An arm socket joins a 25 mm tube to a drone's hinge, and swings 90° between flying, 4° above level, and hanging. Sizes are from the centre of its 6 mm pivot. Two cheeks stand 20 mm apart, 31 mm over their outsides. Their front edges, 5.5 mm outboard and leaning with the arm, stop it open from 6.5 mm above the pivot upward; their lower edges, 5.5 mm below, stop it folded. A sliding latch 19.6 mm wide must hold it both ways. The latch reaches to 11 mm inboard and draws back 4 mm. Its underside, 2 mm up at 15.5 mm inboard, rises outward at 4°; its top, at 8.5 mm, reaches to 9 mm inboard. The rotor pulls 50 N upward, 430 mm out. Motor wires pass through into the tube, between the pivot and a 2.5 mm guard pin pressed across the socket 8.5 mm above it. Make 1,800 a year, for outdoor use.

50 N at 430 mm is 21.5 N m. The shoulder takes it on the cheeks' front edges about 8.2 mm above the pivot, so it bears 2.6 kN, and I mill the socket from 7075 bar. The barrel sits 0.4 mm above its bore, which widens that contact.

Two ears, 4.75 mm thick, run on past the pivot as a tail of 14.5 mm radius. The withdrawn latch stands at 15 mm, so the tail turns past it with 0.5 mm to spare. One end of the arc is a catch face that lies along the latch's slope when the arm is open. The other is a hook that sits 0.15 mm over its top when folded.

The tube's seat is 25.1 mm in bore and 32 mm deep. A 1.2 mm slit and two M2.5 pinch screws close it, and an M2.5 cross bolt fixes the twist. Wires pass through a 10 x 22 mm slot in the floor. Shallow recesses in the ears take nylon washers against the cheeks.

The part in CadQuery (millimetres):

```python
"""Arm socket, about its pivot: x along the tube, z toward the motor. These axes lean 4 degrees with the open arm; the BOLT sizes, of the latch, are level."""

import math
import cadquery as cq

M25 = 2.5
CLEAR = {M25: 2.7}
CLAMP_PLAY = 0.1  # tube in an open clamp; M2.5 pinch screws close it at 0.3 N m
LEAD_IN = 0.4  # chamfer at the mouth of each seat
COUNTERBORE, SPOT_FACE = 6, 0.3  # seats an ISO 4762 M3 head, or an M2.5 head or nut
SLIT, SAW_D = 1.2, 40
PINCH_HALF, PINCH_ROOT_R = 4.5, 3.2  # pinch lug: half its width, and the fillet at its root
DIHEDRAL, FOLD = 4, 90
SHOULDER = 5.5
PIVOT_D = 6
WASHER_D = 10
WASHER_SINK = 0.3
BOLT_LOW = 2
BOLT_HIGH = 8.5
BOLT_NOSE = -11
BOLT_WEDGE = 4.5
WEDGE_ANGLE = 4
ARM_D = 25
SOCKET_D, SOCKET_END = 29.3, 41
SOCKET_RISE = 0.4  # the barrel stands above its bore, which widens the open stop
SOCKET_FLOOR = 9
EAR_IN, EAR_OUT, EAR_LOW, EAR_STEP, EAR_R = 5, 9.75, -6, -4, 2.6
TAIL_R, TAIL_ROOT = 14.5, -8
HOOK_ROOT, HOOK_PLAY = -5, 0.15  # the tail's back hooks over the latch and keeps the arm folded
WIRE_WAY = 22
GUARD_SEAT_D = 2.48  # press fit for the 2.5 mm wire guard pin
GUARD_Z = 8.5
SOCKET_LUG_FROM, SOCKET_LUG_TO, SOCKET_PINCH_Z, SOCKET_PINCH_X = 28.5, -20.4, -17.6, (31.7, 37.8)
SOCKET_SLIT_END, SOCKET_PIN_X = 22, 22.5


def turned(x, y, angle):
    a = math.radians(angle)
    return x * math.cos(a) - y * math.sin(a), x * math.sin(a) + y * math.cos(a)


def cross_bolt_hole(body, x, z, d):
    """Through a round of diameter d, with a spot face for the head and one for the nut."""
    axis = cq.Workplane("XY", origin=(x, 0, z))
    hole = axis.circle(CLEAR[M25] / 2).extrude(d, both=True)
    head = axis.workplane(offset=d / 2 - SPOT_FACE).circle(COUNTERBORE / 2).extrude(d)
    nut = axis.workplane(offset=SPOT_FACE - d / 2).circle(COUNTERBORE / 2).extrude(-d)
    return body.cut(hole).cut(head).cut(nut)


def lugged_barrel():
    """The clamping end of the barrel, with its pinch lug."""
    length, reach = SOCKET_END - SOCKET_LUG_FROM, SOCKET_RISE - SOCKET_LUG_TO
    lug = (
        cq.Workplane("YZ", origin=(SOCKET_LUG_FROM, 0, SOCKET_RISE))
        .center(0, -reach / 2)
        .rect(2 * PINCH_HALF, reach)
        .extrude(length)
    )
    barrel = (
        cq.Workplane("YZ", origin=(SOCKET_LUG_FROM, 0, SOCKET_RISE))
        .circle(SOCKET_D / 2)
        .extrude(length)
        .union(lug)
    )
    barrel = barrel.edges("|X").filter(lambda e: -SOCKET_D / 2 < e.Center().z < 0).fillet(PINCH_ROOT_R)
    return barrel.faces("<Z").edges("|Y").fillet(3)


SOCKET_SAW_Z = -(ARM_D / 2 - 1.5 + SAW_D / 2)


def socket_ear():
    """The ear, as thick as both. Its tail is an arc about the pivot, with the catch face at one end and the hook at the other."""
    # The catch face lies along the latch's wedge when the arm is open
    tilt = WEDGE_ANGLE - DIHEDRAL
    catch = turned(BOLT_NOSE - BOLT_WEDGE, BOLT_LOW, -WEDGE_ANGLE)[1]
    # The hook lies over the latch's brow when the arm is folded
    hook = BOLT_HIGH + HOOK_PLAY
    catch_tip, hook_tip = turned(-math.sqrt(TAIL_R**2 - catch**2), catch, tilt), turned(-math.sqrt(TAIL_R**2 - hook**2), hook, FOLD - DIHEDRAL)
    coves = [turned(TAIL_ROOT, catch, tilt), (EAR_STEP, GUARD_Z - 1), (SHOULDER, EAR_LOW), turned(HOOK_ROOT, hook, FOLD - DIHEDRAL)]
    ear = (
        cq.Workplane("XZ", origin=(0, EAR_OUT, 0))
        .polyline([catch_tip, *coves[:2], (EAR_STEP, SOCKET_D), (SOCKET_FLOOR, SOCKET_D), (SOCKET_FLOOR, -SOCKET_D), (SHOULDER, -SOCKET_D), coves[2], (0, EAR_LOW), coves[3], hook_tip])
        .threePointArc((-TAIL_R, 0), catch_tip)
        .close()
        .extrude(2 * EAR_OUT)
    )
    corners = [ear.edges("|Y").edges(cq.selectors.NearestToPointSelector((x, 0, z))).val() for x, z in coves]
    return ear.newObject(corners).fillet(EAR_R)


# Two ears on a block, all rounded to the barrel
block = cq.Workplane(origin=(SHOULDER, 0, 0)).box(SOCKET_END, 2 * SOCKET_D, 2 * SOCKET_D, centered=(False, True, True))
across = cq.Workplane("YZ", origin=(SOCKET_LUG_FROM, 0, SOCKET_RISE)).circle(SOCKET_D / 2).extrude(-2 * SOCKET_END)
socket = (
    socket_ear()
    .cut(cq.Workplane().box(SOCKET_END, 2 * EAR_IN, 2 * SOCKET_D))
    .union(block)
    .intersect(across)
    .union(lugged_barrel())
)

# Seat of the tube, and the way for its wires
seat_r = (ARM_D + CLAMP_PLAY) / 2
seat = cq.Workplane("YZ", origin=(SOCKET_FLOOR, 0, 0)).circle(seat_r).extrude(SOCKET_END)
wire_way = (
    cq.Workplane("YZ", origin=(SHOULDER, 0, 0))
    .rect(2 * EAR_IN, WIRE_WAY)
    .extrude(SOCKET_FLOOR - SHOULDER)
    .edges("|X")
    .fillet(4.2)
)
socket = (
    socket.cut(seat)
    .faces(">X")
    .edges("%CIRCLE")
    .filter(lambda e: abs(e.radius() - seat_r) < 0.01)
    .chamfer(LEAD_IN)
    .cut(wire_way)
)

# Pivot with its washers, and the wire guard pin
socket = (
    socket.copyWorkplane(cq.Workplane("XZ", origin=(0, -EAR_OUT, 0)))
    .cboreHole(PIVOT_D, WASHER_D + 0.2, WASHER_SINK)
    .copyWorkplane(cq.Workplane("ZX", origin=(0, EAR_OUT, 0)))
    .hole(WASHER_D + 0.2, WASHER_SINK)
    .copyWorkplane(cq.Workplane("ZX", origin=(0, EAR_OUT, 0)))
    .pushPoints([(GUARD_Z, 0)])
    .hole(GUARD_SEAT_D)
)

# Across the slit lug: clearance on the head's side, thread beyond the slit
socket = (
    socket.copyWorkplane(cq.Workplane("ZX", origin=(0, PINCH_HALF, 0)))
    .pushPoints([(SOCKET_PINCH_Z, x) for x in SOCKET_PINCH_X])
    .hole(CLEAR[M25], PINCH_HALF)
    .copyWorkplane(cq.Workplane("XZ", origin=(0, -PINCH_HALF, 0)))
    .pushPoints([(x, SOCKET_PINCH_Z) for x in SOCKET_PINCH_X])
    .hole(M25, PINCH_HALF)
)

socket = cross_bolt_hole(socket, SOCKET_PIN_X, SOCKET_RISE, SOCKET_D)

# What the slitting saw sweeps
saw_travel = 2 * SOCKET_END - SOCKET_SLIT_END
slit = (
    cq.Workplane("XZ", origin=(0, SLIT / 2, 0))
    .center(SOCKET_SLIT_END + saw_travel / 2, SOCKET_SAW_Z)
    .slot2D(saw_travel + SAW_D, SAW_D)
    .extrude(SLIT)
)

result = socket.cut(slit)
```
